Closes a servo motor's rear; carries its rear bearing and encoder. z = 0 is the housing's rear face, +z rearward; x, y from the axis, mm.
- Housing: 60 square, bore 55 H6, 1 mm O-ring in its mouth; drivers 8.5 across pass at (±24.75, ±24.75). M3 threads at (-16.5, -27), (27, -16.5), (-27, 16.5)
- Encoder cover: lands at z = 3.5, bore 48 H7 with O-ring; M2.5 screws into the housing at (16.5, -27), (27, 16.5), (16.5, 27), (-27, -16.5); 2 mm dowel at (12.7, -27.6)
- Bearing: 26 x 8, z = -4.35 to 3.65, clamped by a plate on three M2.5, radius 16.5, at 90, 210, 330°
- Encoder carrier: 43.9 across, on z = 3.5; M2.5 screws reach z = -3, radius 17.5, at 25, 155, 270°
- Stator resin ends at z = -3.8, with a 32.5 hole
- Bearing load 153 N radial, 149 N axial; 93 °C
- 100,000 a year

The bearing, the cover and the encoder all have to share one axis with the housing, so this is one die casting in A380 with its seats turned. The front spigot fits the 55 mm bore and reaches 3.5 mm in, just short of the resin. At the rear, one ring 3 mm high does two jobs: its outside centres the cover at 48 mm and its inside centres the carrier at 44 mm.

The bearing sits in a 30.6 mm boss that passes into the resin's hole, which saves length. A lip with a 22 mm hole stops the outer ring and clears the inner one. The seat is cut so that the ring stands 0.15 mm proud, so the plate clamps the ring before it touches the shield.

The shield's own floor is 3 mm thick, too thin for the long encoder screws, so 5.6 mm bosses on its front give them 6.5 mm of thread. Holes for the housing's screws lie outside both O-rings and can't leak inward.

The part in CadQuery (millimetres):

```python
"""Rear shield.

Stations (z) run rearward from the motor's mounting face, so the housing's rear face, z = 0 in the brief, is at 62.5 here.
"""

import cadquery as cq
from math import cos, hypot, radians, sin, tan

FRAME = 60
HOUSING_END = 62.5
SHIELD_END = 66
FLAT_W, TUBE_D, LUG_R, CREASE_R = 40, 61, 1.5, 0.8
TIE_ALONG, TIE_OUT = 16.5, 27
STOCK = 0.3
OUTER_DRAFT = 1.5
INNER_DRAFT = 3
CAST_R = 0.8
LEAD_IN, PILOT_PLAY = 0.4, 0.02
BORE_D = 55
SPIGOT_L = 3.5
SPIGOT_WALL = 2.3
COVER_SEAT_D, CARRIER_SEAT_D, REAR_SPIGOT_L = 48, 44, 3
DOWEL_D = 2
DOWEL_AT = (12.7, -27.6)
CLEARANCE = {2: 2.4, 2.5: 2.9, 3: 3.4}
REAR_BEARING, RING_PROUD = (10, 26, 8, 15.1), 0.15  # it stands proud of its seat, so that the retainer clamps it
SEAT_FIT = 0.01
REAR_BOSS_D, REAR_LIP_D, REAR_LIP_T, SHIELD_T = 30.6, 22, 1.4, 3
SCREW_BOSS_D, SCREW_BOSS_Z = 5.6, 59.5
RETAINER_SCREW_R = 16.5
BOARD_SCREW_R, BOARD_SCREW_ANGLES = 17.5, (25, 155, 270)  # uneven, so that the board fits one way only
REAR_BEARING_END = SHIELD_END + RING_PROUD
REAR_BEARING_Z = REAR_BEARING_END - REAR_BEARING[2]
REAR_BOSS_Z = REAR_BEARING_Z - REAR_LIP_T


def polar(r, angle):
    return (r * cos(radians(angle)), r * sin(radians(angle)))


def around(points, count):
    """The points (x, y), repeated round the axis."""
    turns = [radians(360 * k / count) for k in range(count)]
    return [(x * cos(a) - y * sin(a), x * sin(a) + y * cos(a)) for a in turns for x, y in points]


def lean(height, angle):
    return height * tan(radians(angle))


TIES = around([(-TIE_ALONG, -TIE_OUT)], 4)
SHIELD_TIES = [(x, y) for x, y in TIES if y < FLAT_W / 2]
COVER_TIES = [(x, y) if y < FLAT_W / 2 else (-x, y) for x, y in around([(TIE_ALONG, -TIE_OUT)], 4)]
RETAINER_SCREWS = around([(0, RETAINER_SCREW_R)], 3)
BOARD_SCREWS = [polar(BOARD_SCREW_R, a) for a in BOARD_SCREW_ANGLES]


def section(points):
    """Half a section (radius, station), revolved; a third number rounds that corner."""
    sketch = cq.Sketch().polygon([p[:2] for p in points + points[:1]])
    for x, y, radius in [p for p in points if len(p) > 2]:
        sketch = sketch.reset().vertices(cq.NearestToPointSelector((x, y, 0))).fillet(radius)
    return cq.Workplane("XZ").placeSketch(sketch.reset()).revolve(360, (0, 0, 0), (0, 1, 0))


def housing_outline():
    """Four flats with a lug at each edge, and the tube showing in the corner recesses."""
    lug_corner = hypot(FRAME / 2, FLAT_W / 2)
    return (
        cq.Sketch()
        .circle(TUBE_D / 2)
        .rect(FRAME - 2 * LUG_R, FRAME - 2 * LUG_R, mode="i")
        .rect(FRAME, FLAT_W)
        .rect(FLAT_W, FRAME)
        .clean()
        .vertices()
        .filter(lambda v: abs(v.Center().Length - TUBE_D / 2) < 1e-4)
        .fillet(CREASE_R)
        .reset()
        .vertices()
        .filter(lambda v: abs(v.Center().Length - lug_corner) < 1e-4)
        .fillet(LUG_R)
        .reset()
    )


def shield_casting():
    spigot_front, spigot_rear, floor = HOUSING_END - SPIGOT_L - STOCK, SHIELD_END + REAR_SPIGOT_L + STOCK, SHIELD_END - SHIELD_T
    spigot, wall, boss, face = BORE_D / 2 + STOCK, BORE_D / 2 - SPIGOT_WALL, REAR_BOSS_D / 2, SHIELD_END + STOCK
    outer, inner, seat, lip = COVER_SEAT_D / 2 + STOCK, CARRIER_SEAT_D / 2 - STOCK, REAR_BEARING[1] / 2 - STOCK, REAR_LIP_D / 2 - STOCK
    depth = face - (HOUSING_END - STOCK)
    flange = (
        cq.Workplane("YX", origin=(0, 0, face))
        .placeSketch(housing_outline())
        .extrude(depth, taper=OUTER_DRAFT)
        .moveTo(0, 0)
        .circle(spigot - 1)
        .cutBlind(depth)
    )
    # Spigots, plate and bearing boss
    core = section([(lip - 0.1, REAR_BOSS_Z), (boss, REAR_BOSS_Z), (boss + lean(floor - REAR_BOSS_Z, INNER_DRAFT), floor, CAST_R),
                    (wall - lean(floor - spigot_front, 2 * INNER_DRAFT), floor, CAST_R), (wall, spigot_front), (spigot, spigot_front),
                    (spigot + lean(SPIGOT_L, INNER_DRAFT), HOUSING_END - STOCK), (spigot, face), (outer + lean(REAR_SPIGOT_L, INNER_DRAFT), face), (outer, spigot_rear),
                    (inner, spigot_rear), (inner - lean(REAR_SPIGOT_L, 2 * INNER_DRAFT), face, CAST_R), (seat, face),
                    (seat - lean(REAR_BEARING[2], INNER_DRAFT), REAR_BEARING_Z + STOCK, CAST_R), (lip, REAR_BEARING_Z + STOCK)])
    screw_bosses = (
        cq.Workplane("XY", origin=(0, 0, SCREW_BOSS_Z))
        .pushPoints(RETAINER_SCREWS + BOARD_SCREWS)
        .circle(SCREW_BOSS_D / 2)
        .extrude(floor - SCREW_BOSS_Z + 0.5, taper=-INNER_DRAFT)
    )
    return flange.union(core).union(screw_bosses)


def shield_turning():
    """The turned faces: housing side, cover side, carrier and bearing seats."""
    spigot, outer, inner = (BORE_D - PILOT_PLAY) / 2, (COVER_SEAT_D - PILOT_PLAY) / 2, CARRIER_SEAT_D / 2
    seat, start, end, c = (REAR_BEARING[1] + SEAT_FIT) / 2, HOUSING_END - SPIGOT_L, SHIELD_END + REAR_SPIGOT_L, LEAD_IN
    front = [(spigot - c, start), (spigot, start + c), (spigot, HOUSING_END)]
    rear = [(outer - c, end), (outer, end - c), (outer, SHIELD_END)]
    seats = [(inner + c, end), (inner, end - c), (inner, SHIELD_END), (seat + c, SHIELD_END), (seat, SHIELD_END - c), (seat, REAR_BEARING_Z),
             (REAR_LIP_D / 2, REAR_BEARING_Z), (REAR_LIP_D / 2, REAR_BOSS_Z - 1)]
    return front, rear, seats


front, rear, seats = shield_turning()
between = BORE_D / 2 - 2 * SPIGOT_WALL
shield = shield_casting().intersect(
    section([(between, seats[-1][1]), (between, front[0][1]), *front, (FRAME, HOUSING_END), (FRAME, SHIELD_END), *rear[::-1], *seats])
)
drilling = cq.Workplane("XY", origin=(0, 0, SHIELD_END + REAR_SPIGOT_L))
for places, d in ((SHIELD_TIES, CLEARANCE[3]), (COVER_TIES, CLEARANCE[2.5]), (RETAINER_SCREWS + BOARD_SCREWS, 2.5), ([DOWEL_AT], DOWEL_D)):
    shield = shield.copyWorkplane(drilling).pushPoints(places).hole(d)

result = shield
```
